A servo motor's rotor core is stacked 40 mm long from these sheets, 4.8 million a year, and carries two rows of ten glued magnets, each 20 mm long and 32 degrees wide, bedded on a diameter of 31 mm. To cancel cogging the rear row must stand 3 degrees round from the front row, and the magnets must be evenly spaced. The sheets press onto a shaft seat turned to 16.05 mm, with a straight knurl whose crests rise to about 16.25 mm and bite into the bores, and with a groove 3 mm wide whose floor is 7 mm from the axis, and pass on 4.57 N m at peak.

One sheet should serve both rows, since a second shape would need a second die. I turn the poles 1.5 degrees from the line of symmetry through the shaft's groove. Forty sheets go on one way and forty turned over, which gives the full 3 degrees.

A tongue in the 16 mm bore sets the angle. It is 2.95 mm wide, so it has 0.05 mm of play in the groove, and its end stays 0.15 mm off the floor, so that the round bore alone centres the sheet. Ten nibs, 0.8 mm wide and 0.6 mm high, space the magnets. The gap between two magnets is 4 degrees, or 1.08 mm, which leaves room for glue beside each nib.

The sheet is stamped from coated 0.5 mm M400-50A. A compound die cuts bore, tongue and nibs in one stroke, so they stay true to each other.

The part in build123d (millimetres):

```python
"""Rotor sheet."""

from build123d import *

SHEET_T = 0.5
POLES = 10
CORE_D = 31
CORE_BORE = 16
ROW_OFFSET = 3
NIB_W, NIB_H = 0.8, 0.6
GUIDE_W, GUIDE_FLOOR, GUIDE_PLAY = 3, 7, 0.05  # the shaft's groove, which clocks the sheets by their tongues
FIRST_POLE = 90 + ROW_OFFSET / 2  # the rear pack is turned over, which gives the whole offset


def rotor_bore():
    """With the tongue that runs in the shaft's groove."""
    with BuildSketch() as bore:
        Circle(CORE_BORE / 2)
        with Locations((0, GUIDE_FLOOR + 0.15)):
            RectangleRounded(GUIDE_W - GUIDE_PLAY, GUIDE_W, SHEET_T / 2, align=(Align.CENTER, Align.MIN), mode=Mode.SUBTRACT)
    return bore.sketch


bore = rotor_bore()
with BuildPart() as sheet:
    with BuildSketch():
        Circle(CORE_D / 2)
        with PolarLocations(CORE_D / 2, POLES, FIRST_POLE + 180 / POLES):  # nibs space the magnets
            RectangleRounded(2 * NIB_H, NIB_W, SHEET_T / 2)
        add(bore, mode=Mode.SUBTRACT)
    extrude(amount=SHEET_T)

result = sheet.part
```
